Under the nose of a tracked toy, two beams rise forward at 37 degrees. A panel closes the left side of this chin.

- Datum: the plane between the panel and the beam that it sits on, at the panel's lower end. The beam's face is 0.1 mm inboard of it.
- Two snap pins of 4.8 mm stand out of the beam by 8.0 mm, at 4 and 20 mm up the slope. Behind their lips they need a hole edge 7.1 mm from the datum.
- The track's frame begins 32 mm outboard.
- The builder wants two free holes for 4.8 mm pins, one looking outboard near the top and one looking out through the front face.
- A finger may press with 3 N on the outer edge.
- It is pushed on by hand from the side.
- 20,000 a year; the right side takes its mirror image.

Two pins 16 mm apart hold the panel and stop it turning, so it needs no other fixing. Their holes lie in short lugs under the inner edge of a curved ABS skin, 1.5 mm thick. The skin reaches 23.7 mm outboard, well short of the track's frame.

At the top the skin runs into a tube, 7.8 mm across, that lies across the vehicle. Its outer end is one free pin hole, and it is cored right through so that no thick plastic is left. The other free hole is in the floor of a square well, 8.6 mm wide, sunk into the face.

Both free holes hold a pin by its lips. The well's floor is 1.2 mm thick, but a pin has 6.4 mm between its collar and its lips, so in the floor alone it would slide by 5.2 mm. An eye under the floor, 7.4 mm across, makes the hole 6.2 mm deep, which leaves 0.2 mm of play. In the tube, a bore that stayed at 4.8 mm behind the pin hole would keep the pin's 5.3 mm lips from springing out, and only friction would hold it. So the slide that forms the side holes also cores the tube's inner 5.4 mm, to 5.8 mm across, which leaves an edge for the lips and a wall of 1.0 mm.

Pressed at the outer edge, the skin bends about the lugs: 3 N x 16.6 mm = 50 N mm. Over 21 mm of width that is 6.4 MPa.

The well and its eye follow the mould's pull. The side holes and the tube look opposite ways, so the tool has two slides.

CAD program (build123d, mm):

```python
"""Chin panel B. X runs up the slope from the panel's lower end, Y inboard, and Z out through the front face.

The origin lies on the line of the side holes, 4 mm outboard of the datum, which is the plane Y = 4."""

from functools import cache
from math import radians, tan
from build123d import *

M = 8
THICK, WIDE = 7.8, 7.4  # a beam along its holes, and across them
FACE, END = THICK / 2, WIDE / 2
HOLE, SOCKET, RECESS = 4.9, 4.82, 6.1  # pin hole at its waist, side-cored hole at its far end, counterbore
SEAT = 3.1  # from the middle of a hole to the floor of its counterbore
WALL, MARK = 1.5, 0.4  # skin of the panels, and the depth of its dimples and seams
DRAFT = 0.7  # on lugs, wells and cores
SLOPE = tan(radians(DRAFT))
ARCH = (27, 0, 4.1, 0, 0)  # the skin's section: (radius, where the crest lies, its height, turn about Z, how much a flat takes off the crest); Y and Z count from the row of side holes
ROLL = 4.1
ROLL_DEEP = 3.4
OUTER_EDGE = 2 * M + END
CHIN_HOLES, CHIN_WELL = (4, 20), (14, 14, -8, 8.6)  # side holes, and (x, y, floor, width) of the square well
CHIN_EYE, CHIN_TUBE, CHIN_BORE = 32, 8.5, 5.8  # the tube at the top, its outer end, and its bore behind the pin hole


@cache
def turned(*profile):
    """A solid of revolution about Z, from (radius, z) corners."""
    with BuildPart() as solid:
        with BuildSketch(Plane.XZ):
            Polygon(*profile, align=None)
        revolve(axis=Axis.Z)
    return solid.part


def cone(radius, start, end):
    """A round post or core pin that has this radius at start and tapers toward end."""
    return turned((0, start), (radius, start), (radius - abs(end - start) * SLOPE, end), (0, end))


def drafted(outline, high, angle=DRAFT):
    """An outline raised from z = 0; its sides lean in by the angle."""
    with BuildPart() as solid:
        extrude(outline, high, dir=(0, 0, 1))
        draft([face for face in solid.faces() if abs(face.normal_at().Z) < 0.5], Plane.XY, angle)
    return solid.part


def pin_hole(slope=SLOPE):
    """The system's pin hole, counterbored at both ends."""
    half = [(HOLE / 2 + SEAT * slope, SEAT), (RECESS / 2 - 0.02, SEAT), (RECESS / 2, FACE + 0.1), (0, FACE + 0.1)]
    return turned(*[(r, -z) for r, z in half[::-1]], (HOLE / 2, 0), *half)


def socket(reach=FACE + 0.1):
    """A pin hole that one side core forms; a pin's lips catch behind its far end."""
    mouth = SOCKET / 2 + 2 * SEAT * SLOPE
    return turned((0, -SEAT - 0.3), (SOCKET / 2, -SEAT - 0.3), (mouth, SEAT), (RECESS / 2 - 0.02, SEAT), (RECESS / 2 + (reach - FACE) * SLOPE, reach), (0, reach))


@cache
def lug(span, back, front, top):
    """A round-bottomed lug for holes along Y, from x = 0 to span; it reaches up to top."""
    with BuildSketch() as foot:
        with Locations((span / 2, (back + front) / 2)):
            Rectangle(span + WIDE - 2 * END * SLOPE, front - back - 2 * END * SLOPE)
    with BuildPart() as block:
        with Locations((0, 0, -END)):
            add(drafted(foot.sketch, END + top, -DRAFT))
        fillet(block.edges().filter_by(Axis.Y).group_by(Axis.Z)[0], END - 0.2)
    return block.part


@cache
def crown(form, depth=0):
    """All that lies under a panel's outer face, or under a face so far below it."""
    radius, crest, top, turn, flat = form
    with BuildPart() as under:
        with BuildSketch(Plane.XZ if turn else Plane.YZ):
            with Locations((crest, top - radius)):
                Circle(radius - depth)
                Rectangle(500, 200, align=(Align.CENTER, Align.MAX))
            if flat:  # it meets the curve in a crease
                with Locations((crest, top - flat - depth)):
                    Rectangle(2 * radius, radius, align=(Align.CENTER, Align.MIN), mode=Mode.SUBTRACT)
        extrude(amount=220, both=True)
    return under.part


def height(form):
    return form[2] - form[4]


def prism(outline):
    with BuildPart() as solid:
        with BuildSketch():
            Polygon(*outline, align=None)
        extrude(amount=60, both=True)
    return solid.part


def roll(form, start, end):
    """The rolled edge on a panel's straight side."""
    with BuildPart() as edge:
        with BuildSketch(Plane.YZ.offset(start)):
            with Locations((0, height(form) - ROLL)):
                Circle(ROLL)
                Circle(ROLL - WALL, mode=Mode.SUBTRACT)
            with Locations((0, height(form) - ROLL_DEEP)):
                Rectangle(M, M, align=(Align.MAX, Align.MIN), mode=Mode.INTERSECT)
        extrude(amount=end - start)
    return edge.part


def over_roll(form, start, end, depth):
    """The corner that lies over a face so far inside a rolled edge."""
    with BuildPart() as corner:
        with BuildSketch(Plane.YZ.offset(start)):
            with Locations((-0.5, height(form) - ROLL_DEEP + 0.2)):
                Rectangle(4 * M, 4 * M, align=(Align.MAX, Align.MIN))
            with Locations((0, height(form) - ROLL)):
                Circle(ROLL - depth, mode=Mode.SUBTRACT)
        extrude(amount=end - start)
    return corner.part


def under(form, *solids, rolls=()):
    """Posts and lugs, ended inside a panel's skin."""
    with BuildPart() as ended:
        add(list(solids))
        add(crown(form, 0.5), mode=Mode.INTERSECT)
        for start, end in rolls:
            add(over_roll(form, start, end, 0.6), mode=Mode.SUBTRACT)
    return ended.part


def notch(well, top):
    """The gap round the outer half of an eye whose well breaks through the panel's edge, up to top."""
    x, y, _, radius, _ = well
    with BuildPart() as gap:
        with BuildSketch(Plane.XY.offset(top)):
            with Locations((x, y)):
                Circle(radius + 0.25)
                Rectangle(WIDE + 0.6, M, align=(Align.CENTER, Align.MIN))
                Rectangle(3 * M, 3 * M, align=(Align.CENTER, Align.MIN), mode=Mode.INTERSECT)
        extrude(amount=-3 * M)
    return gap.part


def panel(form, outline, wells=(), dimples=(), slope=SLOPE, grooves=(), dimple=2.1, rolls=(), notched=False):
    """A curved skin with its rolled edges (from, to), dimples and grooves (x, y, long, wide), and with eyes that lie sunk in wells."""
    with BuildPart() as skin:
        add(prism(outline))
        add(crown(form), mode=Mode.INTERSECT)
        add(crown(form, WALL), mode=Mode.SUBTRACT)
        for start, end in rolls:
            add(roll(form, start, end))
        for x, y, floor, radius, deep in wells:
            with BuildPart(mode=Mode.PRIVATE) as cup:
                add(under(form, cone(radius + 1.4, floor + 20, floor - 1.3).moved(Pos(x, y))))
                add(prism(outline), mode=Mode.INTERSECT)
            add(cup.part)
            if notched:
                add(notch((x, y, floor, radius, deep), M), mode=Mode.SUBTRACT)
            with Locations((x, y)):
                add(cone(radius + 0.2, floor + 20, floor), mode=Mode.SUBTRACT)
                add(cone(END, floor, floor - deep))
            with Locations((x, y, floor - FACE)):
                add(pin_hole(slope), mode=Mode.SUBTRACT)
        if dimples or grooves:
            with BuildPart(mode=Mode.PRIVATE) as marks:
                for x, y in dimples:
                    with Locations((x, y)):
                        Cylinder(dimple, 80)
                for x, y, long, wide in grooves:
                    with Locations((x, y)):
                        Box(long, wide, 80)
                add(crown(form, MARK), mode=Mode.SUBTRACT)
            add(marks.part, mode=Mode.SUBTRACT)
    return skin.part


def facing(point, way):
    """The place of a hole whose mouth looks along way."""
    return Location(Plane(point, (0, 0, 1), way))


def chin_holes():
    """They take the pins from the beam, by the way they look."""
    return {(0, -1, 0): [(x, 0, 0) for x in CHIN_HOLES]}


def chin_bore(reach=FACE + 0.1):
    """A pin hole in the tube's outer end, and a wider bore from the inner end, in which a pin's lips spring out."""
    with BuildPart() as bore:
        add([socket(reach), cone(CHIN_BORE / 2, -CHIN_TUBE - 0.1, -SEAT)])
    return bore.part.moved(facing((CHIN_EYE, CHIN_TUBE - FACE, 0), (0, 1, 0)))


def chin_well(grow=0):
    """The square well, or the cup that stands so far round it."""
    x, y, floor, wide = CHIN_WELL
    with BuildSketch() as mouth:
        RectangleRounded(wide + 2 * grow, wide + 2 * grow, 1.6 + grow)
    return drafted(mouth.sketch, 3 * M, -DRAFT).moved(Pos(x, y, floor - grow))


@cache
def make_chin_panel_a():
    """The right side's panel, with Y outboard; it is mirrored below. X runs up the slope, and the skin runs into a tube at the top."""
    outline = [(0.1, -FACE), (CHIN_EYE, -FACE), (CHIN_EYE, CHIN_TUBE), (CHIN_EYE - END, CHIN_TUBE), (25, 13.5), (21, OUTER_EDGE), (0.1, OUTER_EDGE)]
    with BuildPart() as cheek:
        add(panel(ARCH, outline, dimples=[(CHIN_WELL[0], 1.2)]))
        web = Box(FACE, FACE + CHIN_TUBE, M, align=Align.MIN, mode=Mode.PRIVATE).moved(Pos(CHIN_EYE - FACE, -FACE, 0))
        eye = cone(END, CHIN_WELL[2], CHIN_WELL[2] - 2 * SEAT).moved(Pos(*CHIN_WELL[:2]))  # under the well's floor; a pin's lips catch behind it
        add(under(ARCH, chin_well(1.2), eye, web, *[lug(0.6, -END, SEAT, M).moved(Pos(x, 0)) for x in CHIN_HOLES]))
        with Locations(facing((CHIN_EYE, 0, 0), (0, 1, 0))):
            add(turned((0, -FACE), (FACE, -FACE), (FACE, CHIN_TUBE), (0, CHIN_TUBE)))
        add([chin_well(), chin_bore()], mode=Mode.SUBTRACT)
        with Locations((*CHIN_WELL[:2], CHIN_WELL[2] - FACE + 0.8)):
            add(pin_hole(), mode=Mode.SUBTRACT)
        with Locations(*[facing(point, way) for way, points in chin_holes().items() for point in points]):
            add(socket(), mode=Mode.SUBTRACT)
    return cheek.part


piece = make_chin_panel_a()

with BuildPart() as mirrored:
    add(piece)
    mirror(about=Plane.XZ, mode=Mode.REPLACE)

result = mirrored.part
```
